Seven cables and hoses leave the back of a vertical slide and must cross a beam to the free loop behind it. We need a support that travels with the slide; twenty a year.

Zero is the slide's back face, at the height of the far clamp's underside; the lines' centres run 12 mm above it; y runs rearward, x sideways, z up. The lower slide carries the same piece upside down.

- The slide offers two M8 threads at x ±50, z 34.
- A switch cable comes out of the slide at x −5, z 12, through a grommet 20 mm across.
- The beam fills y 98 to 268, and its top is at z −9.
- On the lower beam's back an earth lug reaches out to y 276 and ends at z −6.5, where its cable leaves toward the support. The support's end passes it in the last 60 mm of the slide's travel.
- The far clamp is 114 mm long and 16 wide, centred at x 100, y 270. It is held by two M5 screws 100 mm apart.

Allow 50 N at the far clamp, with the slide's starts and stops. The lines must not rub on an edge or on the beam.

Only 9 mm lies between the clamp and the beam, so the support must be thin: 5 mm sheet leaves 4 mm of air below. One laser-cut blank of S235 with a single bend does the whole job.

The short leg stands 48 mm up the slide's back and takes the two M8 screws. The long leg is 278 mm, which carries the far clamp and ends 10 mm behind the beam. It is 124 mm wide, so the 114 mm clamp lies fully on it. Between y 82 and 243 it slants 100 mm sideways to meet the clamp's place, and on the upper slide the sheet runs on under the lines to catch any sag.

On the lower slide the arm passes only 1.5 mm from the earth lug where that points toward it, and would catch the lug's cable. No other shape of arm helps, for the far clamp itself sweeps through the cable's place. So the designer of the beam's earth connection is asked to turn the lug a quarter turn on its bolt, and to lead its cable off along the beam, above the lower edge. The bolt sits at z −36.5 and the lug is 16 mm wide, so it then ends at z −28.5, 23.5 mm from the sheet. This must be done before the arm is fitted; the arm itself stays as it is.

A notch 24 mm wide, through the bend and up the whole short leg, lets the switch cable's grommet through. It leaves 100 mm of width at the root: 50 N x 270 mm / 417 mm³ = 32 MPa, with some 6 MPa of twist from the sideways reach, low enough for constant starts and stops. The end sinks some 2 mm under the 50 N: a straight leg gives 50 N x (270 mm)³ / (3 x 210 000 MPa x 1292 mm⁴) = 1.2 mm, and the slant, the bend and the short leg add the rest. A bend half a degree too open would take 2.4 mm more, and the end would scrape the beam. So the angle between the legs must be 89.5 to 90 degrees, never more. The bend's inner radius is 6 mm. The M5 threads are cut in the sheet itself.

CAD program (CadQuery, mm):

```python
"""Cable arm. y = 0 bears on the back of a vertical slide, and the lines run over z = 0."""

import cadquery as cq

SWITCH_Y = -56
Z_TOP = 141
Z_END_T = 23
Z_SENSOR_HOLE = (90, SWITCH_Y)
GUIDE_AT = (Z_TOP + Z_END_T / 2, -61)
GUIDE_SIZE = (16, 114, 30)
GUIDE_BOLTS_Y = (-50, 50)
ARM_W, ARM_L, ARM_T, ARM_R, ARM_KNEES, ARM_SHIFT = 124, 278, 5, 6, (82, 243), 100  # it passes 4 clear of the beam, and ends 10 behind it
ARM_FLANGE, ARM_NOTCH, ARM_BOLTS = 48, (24, 16), [(-50, 34), (50, 34)]
ARM_CLAMP = (ARM_SHIFT, ARM_L - GUIDE_SIZE[0] / 2)
ARM_CLAMP_BOLTS = [(ARM_CLAMP[0] + x, ARM_CLAMP[1]) for x in GUIDE_BOLTS_Y]
ARM_NOTCH_X = GUIDE_AT[1] - Z_SENSOR_HOLE[1]
SCREWS = {4: (0.7, 4.5, 7, 8, 3), 5: (0.8, 5.5, 8.5, 10, 4), 6: (1, 6.6, 10, 11, 5), 8: (1.25, 9, 13, 14, 6), 10: (1.5, 11, 16, 18, 8)}


def arm_plan(front):
    middle = [(0, front), (0, ARM_KNEES[0]), (ARM_SHIFT, ARM_KNEES[1]), (ARM_SHIFT, ARM_L)]
    return [(x + side * ARM_W / 2, y) for side in (1, -1) for x, y in middle[::side]]


knee = ARM_R + ARM_T + 1
flange = (
    cq.Workplane("YZ")
    .moveTo(knee, -ARM_T)
    .lineTo(knee, 0)
    .lineTo(ARM_T + ARM_R, 0)
    .tangentArcPoint((ARM_T, ARM_R), relative=False)
    .lineTo(ARM_T, ARM_FLANGE)
    .lineTo(0, ARM_FLANGE)
    .lineTo(0, ARM_R)
    .tangentArcPoint((ARM_R + ARM_T, -ARM_T), relative=False)
    .close()
    .extrude(ARM_W / 2, both=True)
)
plate = cq.Workplane("XY").polyline(arm_plan(knee)).close().extrude(-ARM_T)
notch = (
    cq.Workplane("XY")
    .box(ARM_NOTCH[0], ARM_NOTCH[1], ARM_T + ARM_FLANGE, centered=(True, False, False))
    .translate((ARM_NOTCH_X, 0, -ARM_T))
)

result = (
    flange.union(plate)
    .cut(notch)
    .copyWorkplane(cq.Workplane("XZ"))
    .pushPoints(ARM_BOLTS)
    .hole(SCREWS[8][1], ARM_T)
    .copyWorkplane(cq.Workplane("XY"))
    .pushPoints(ARM_CLAMP_BOLTS)
    .hole(5, ARM_T)
)
```
